At each end of a gantry's cross travel a fixed stop holds a rubber-like buffer, 63 mm in diameter and 63 long, with an M12 stud 16 long. The stop stands on the beam's 12 mm steel top plate, which is the datum. The carriage's striker arrives level, covering heights from 23 to 78 mm, and the carriage itself passes over the stop with its underside at 78. Other parts leave a strip 55 wide on each side of the buffer's line. If the control fails, the drive can press on the buffer with 9 kN. The yearly need is 80.

The stop has to take 9 kN without moving, under a ceiling of 78 mm. A solid block sawn from S235 flat bar and welded to the beam does this with one cut and one tapped hole; a bracket of plates with a gusset would need more pieces for the same room.

The buffer's centre is 38 mm up. Its 63 mm body then clears the plate by 6.5 mm and meets the striker over most of its face. The block is 60 high, which leaves 18 mm under the passing carriage, and 50 wide.

Along the push it is 80 long, because the force tries to tip it: 9 kN × 38 mm is 342 N m, or 6 N/mm² at the base. The M12 thread is drilled 20 deep, 4 more than the stud needs.

The part in FreeCAD (millimetres):

```python
"""Cross stop."""

import FreeCAD as App
import Part
from FreeCAD import Vector

BUFFER_STUD = 12
BUFFER_STUD_L = 16
CROSS_STOP = (80, 50, 60)
CROSS_BUFFER_Z = 38


def drill(piece, d, points, depth, on=App.Placement()):
    """Holes that go down from the plane "on" into the piece being built; a hole of a thread's size is tapped."""
    for x, y in points:
        hole = Part.makeCylinder(d / 2, depth, Vector(x, y, 0), Vector(0, 0, -1))
        piece = piece.cut(hole.transformed(on.toMatrix()))
    return piece


def block(size, at=(0, 0, 0)):
    return Part.makeBox(*size, Vector(at[0] - size[0] / 2, at[1] - size[1] / 2, at[2]))


size = CROSS_STOP
height = CROSS_BUFFER_Z

stop = block(size, (size[0] / 2, 0, 0))
stop = drill(stop, BUFFER_STUD, [(height, 0)], BUFFER_STUD_L + 4,
             App.Placement(Vector(0, 0, 0), App.Rotation(Vector(0, 1, 0), -90)))

result = stop
Part.show(result)
```
